The electronics and motors of a pool robot sit in a sealed box that opens downward. This part closes it and carries the control board.

Datum: centre of the box's joint face; x along, y across, z up, in mm.

- Box flange: face at z 0, 265 x 92, with 12 pilots for 3.5 screws at (±30, ±42), (±90, ±42), (±128, ±27.5)
- Box wall: 242 x 69 outside, 10 corner radius, 3 thick; its lower edge reaches z −3.7 and presses a 3 mm O-ring
- Board: 150 x 52, underside at z 1, eight 2.9 screws at x ±27 and ±70, y ±21; 3 mm free beneath for solder
- Below: a wet tunnel roof at z −12
- Beside: filter baskets at y ±47; 9.5 mm posts at (±134.5, ±38)
- 3 m of water outside
- 20,000 a year

Water at 3 m presses 30 kPa on a plate spanning 69 mm between the long walls. A plain 3 mm plate would see 0.03 x 69² / 8 = 18 N mm per mm of width, or 12 MPa. Glass-filled PP takes that and hardly swells in water. Five low cross ribs add stiffness, but they stand on the stretched side. With 49 mm of floor to a rib, the tips lie 4.4 mm from the neutral axis and see 875 x 4.4 / 167 = 23 MPa. That is about a third of the material's strength, so it takes that too.

It is an injection-moulded shallow pan. The flange bolts up to the box, and the floor lies 6 mm below the joint face. The box's wall dips into a groove round the edge and squeezes the O-ring from 3 to 2.3 mm. Pressure outside presses the cover against the box.

A 2.2 mm inner wall keeps the ring in its groove while the cover is lifted into place.

Eight bosses, 7 mm high, hold the board and leave 4 mm over the ribs for solder. Their pilots are blind, so no board screw pierces the cover.

CAD program (CadQuery, mm):

```python
"""Box cover. Its joint face, the brief's z 0, lies at z = 56 here."""

import math
import cadquery as cq

DRAFT = 1
PILOT = {2.9: 2.3, 3.5: 2.8, 4.2: 3.3}
CLEAR = {2.9: 3.4, 3.5: 4.2, 4.2: 5}
BOSS = {2.9: 6.5, 3.5: 7.5, 4.2: 8.5}
BOX_X = 121
BOX_Y = 34.5
BOX_R = 10
BOX_WALL = 3
BOX_SPLIT = 56
BOX_FLANGE = 11.5
BOX_SCREWS = [(sx * x, sy * y) for x, y in ((30, 42), (90, 42), (128, 27.5)) for sx in (-1, 1) for sy in (-1, 1)]
COVER_Z = 47
BOARD_Z = 57
BOARD_HOLES = [(sx * x, sy * 21) for x in (70, 27) for sx in (-1, 1) for sy in (-1, 1)]


def tan(angle):
    return math.tan(math.radians(angle))


def outline(inset=0):
    """The box's plan, moved in by inset."""
    return cq.Sketch().rect(2 * (BOX_X - inset), 2 * (BOX_Y - inset)).vertices().fillet(BOX_R - inset)


def prism(z0, z1, draft, inset=0):
    """An outline, true at z0, that narrows toward z1 by the draft."""
    end = outline(inset + abs(z1 - z0) * tan(draft)).moved(cq.Location((0, 0, z1 - z0)))
    return cq.Workplane("XY", origin=(0, 0, z0)).placeSketch(outline(inset), end).loft(ruled=True)


floor = COVER_Z + BOX_WALL

flange = cq.Workplane("XY", origin=(0, 0, BOX_SPLIT - BOX_WALL)).placeSketch(outline(-BOX_FLANGE)).extrude(BOX_WALL)
body = flange.union(prism(BOX_SPLIT - BOX_WALL, COVER_Z, DRAFT, -3.2))
body = body.cut(prism(floor, BOX_SPLIT + 1, -DRAFT, -0.4))

# inner wall of the O-ring's groove
wall = prism(floor, BOX_SPLIT - 1, DRAFT, BOX_WALL + 0.4).cut(prism(floor, BOX_SPLIT, -DRAFT, BOX_WALL + 2.6))

bosses = (
    cq.Workplane("XY", origin=(0, 0, floor - 1))
    .pushPoints(BOARD_HOLES)
    .circle(BOSS[2.9] / 2)
    .extrude(BOARD_Z - floor + 1, taper=DRAFT)
)
ribs = (
    cq.Workplane("XY", origin=(0, 0, floor - 1))
    .pushPoints([(x, 0) for x in (-92, -49, 0, 49, 92)])
    .rect(2, 2 * (BOX_Y - 5))
    .extrude(4, taper=DRAFT)
)

# holes for thread-forming screws, true where the thread grips, with draft for their core pins
pilots = (
    cq.Workplane("XY", origin=(0, 0, BOARD_Z))
    .workplane(invert=True)
    .pushPoints(BOARD_HOLES)
    .circle((PILOT[2.9] + 0.1) / 2)
    .extrude(8.4, taper=0.52)
)
screws = (
    cq.Workplane("XY", origin=(0, 0, BOX_SPLIT - 4))
    .pushPoints(BOX_SCREWS)
    .circle(CLEAR[3.5] / 2)
    .extrude(5)
)

result = body.union(wall).union(bosses).union(ribs).cut(pilots).cut(screws)
```
